Between a clock's two hands sits a reduction of 12 to 1. This piece is the middle of it: it carries the minute wheel and drives the hour wheel. It doesn't have an arbor of its own, but rides loose on one that turns at another speed.

Positions run forward from a shoulder on that arbor.
- The arbor is 1.92 mm in diameter in front of the shoulder. A jewel closes the space at 5.6 mm.
- Minute wheel: 3 mm bore, 1.5 mm thick, rear face at 0.3 mm. It must turn with this piece.
- Hour wheel: 60 teeth, module 0.3, 20°, profile shift +0.25, from 4.4 to 5.4 mm. The axes are 13.65 mm apart, and the ratio is 2:1.
- A plate from 2.1 to 4.1 mm has a 15 mm opening round the arbor.
- It turns once in six hours and moves only the hour hand.

Quantity: 400 a year.

The load is only the hour hand, so C360 brass is hard enough. The piece is turned from bar, hobbed and gilt.

A 2:1 ratio to 60 teeth gives 30 leaves of module 0.3. Plain gears would sit 13.5 mm apart. A profile shift of +0.25, matching the wheel's, brings them to the 13.65 mm required. The tips are then 9.75 mm across and pass the plate's opening with room to spare.

The sleeve runs from 0.1 to 5.5 mm, which leaves 0.2 mm of end play between shoulder and jewel. Its reamed 2 mm bore has 0.08 mm of clearance on the arbor.

At the rear, a 3.02 mm seat takes the minute wheel as a press fit. The wheel butts against the leaves, which start at 1.8 mm and run to the front end. They are longer than the hour wheel needs, but the hob can then cut straight out at the front, and the wheel has a firm shoulder.

The model, in CadQuery:

```python
"""Minute pinion. z runs forward, and the arbor's shoulder lies at z = 45.4."""

from math import acos, cos, degrees, pi, radians, sin, tan
import cadquery as cq

PRESS = 0.02
SHAKE = 0.1
HOUR_MESH = (0.3, 60, 30, 0.25, 0.25)
BACKLASH = 0.025
THICK_WHEEL_T = 1.5
FRONT_Y = -47.5
FRONT_T = 2
BRIDGE_T = 3
BRIDGE_ARM_T = 1.5
FRONT_FACE = FRONT_Y - FRONT_T
MINUTE_Y = -45.7
PINION_FACE = MINUTE_Y + 0.3


def polar(r, angle):
    return r * cos(radians(angle)), r * sin(radians(angle))


def pinion_of(mesh):
    return mesh[0], mesh[2], mesh[4]


def gear(module, teeth, shift, start, end):
    """20 degree teeth from z = start to end, one of them on +x."""
    pitch, alpha = module * teeth / 2, radians(20)
    base, tip, root = pitch * cos(alpha), pitch + module * (1 + shift), pitch - module * (1.25 - shift)
    half = (module * (pi / 2 + 2 * shift * tan(alpha)) - BACKLASH) / (2 * pitch) + tan(alpha) - alpha
    flank = [(r, degrees(half - tan(acos(base / r)) + acos(base / r))) for r in (base, (base + tip) / 2, tip)]
    foot = flank[0][1]
    outline = cq.Workplane("XY", origin=(0, 0, start)).moveTo(*polar(root, -foot))
    for k in range(teeth):
        angle = 360 * k / teeth
        rise, fall = ([polar(r, angle + side * a) for r, a in flank] for side in (-1, 1))
        if k > 0:
            outline = outline.lineTo(*polar(root, angle - foot))
        outline = (
            outline.lineTo(*rise[0])
            .threePointArc(rise[1], rise[2])
            .lineTo(*fall[2])
            .threePointArc(fall[1], fall[0])
            .lineTo(*polar(root, angle + foot))
        )
    return outline.close().extrude(end - start)


BRIDGE_SHOULDER = FRONT_FACE - BRIDGE_T + BRIDGE_ARM_T + SHAKE

# the sleeve starts 0.1 in front of the arbor's shoulder
REAR = SHAKE - PINION_FACE

pinion = (
    cq.Workplane("XY", origin=(0, 0, REAR))
    .circle((3 + PRESS) / 2)
    .extrude(-BRIDGE_SHOULDER - REAR)
    .union(gear(*pinion_of(HOUR_MESH), THICK_WHEEL_T - MINUTE_Y, -BRIDGE_SHOULDER))
    .faces(">Z")
    .workplane(origin=(0, 0, 0))
    .hole(2)
)

result = pinion
```
